On a crawler's outrigger, a lower link and a strap turn together on one upright pin. This part keeps them apart, so that the link can't ride up the pin.

- Pin: 7.96 mm diameter.
- From the link's flat top to the strap's underside: 15.5 mm.
- The strap's eye is 16 mm wide and should be supported all round.
- The link's top starts to rise 13.5 mm from the pin's axis.
- A knock from below may push the link up with 200 N.
- Wet, muddy pipes; 48 a year.

Link and strap swing as one, so nothing rubs here and a plain distance piece will do. It is turned from 6061 bar and anodised against the wet.

The length is 15.4 mm, which leaves 0.1 mm to slip it in. The bore is 8.1 mm, loose on the pin.

At the top it is 24 mm wide and supports the strap's whole 16 mm eye. Its radius of 12 mm also stays inside the point where the link starts to rise. Below that it tapers at about 45° to an 11 mm foot, 5 mm high.

The foot is the weakest section, with 43 mm² of metal. A 200 N knock gives 4.6 MPa there.

CAD program (build123d, mm):

```python
"""Collar."""

from build123d import *

LEAD = 0.4  # lead-in chamfer
PIVOT = (136, 162, 131)
PIVOT_D = 8
ARM_H = 35
STRAP_T = 4
LINK_BOTTOM = 59
LINK_H = 35


def outline(points, plane=Plane.XY):
    """A polygon. A third number rounds that corner; a negative one chamfers it."""
    with BuildSketch(plane) as shape:
        Polygon(*[p[:2] for p in points], align=None)
        for x, y, size in (p for p in points if len(p) > 2):
            corner = shape.vertices().sort_by_distance((x, y, 0))[0]
            fillet(corner, size) if size > 0 else chamfer(corner, -size)
    return shape.sketch


def turn(*points, mode=Mode.ADD):
    """Revolves a half section of (diameter, z) points about z."""
    revolve(outline([(p[0] / 2, *p[1:]) for p in points], Plane.XZ), Axis.Z, mode=mode)


high = PIVOT[2] - ARM_H / 2 - STRAP_T - LINK_BOTTOM - LINK_H - 0.1
with BuildPart() as collar:
    turn((PIVOT_D + 0.1, 0), (11, 0), (11, 5), (24, high - 4), (24, high, -LEAD), (PIVOT_D + 0.1, high))

result = collar.part
```
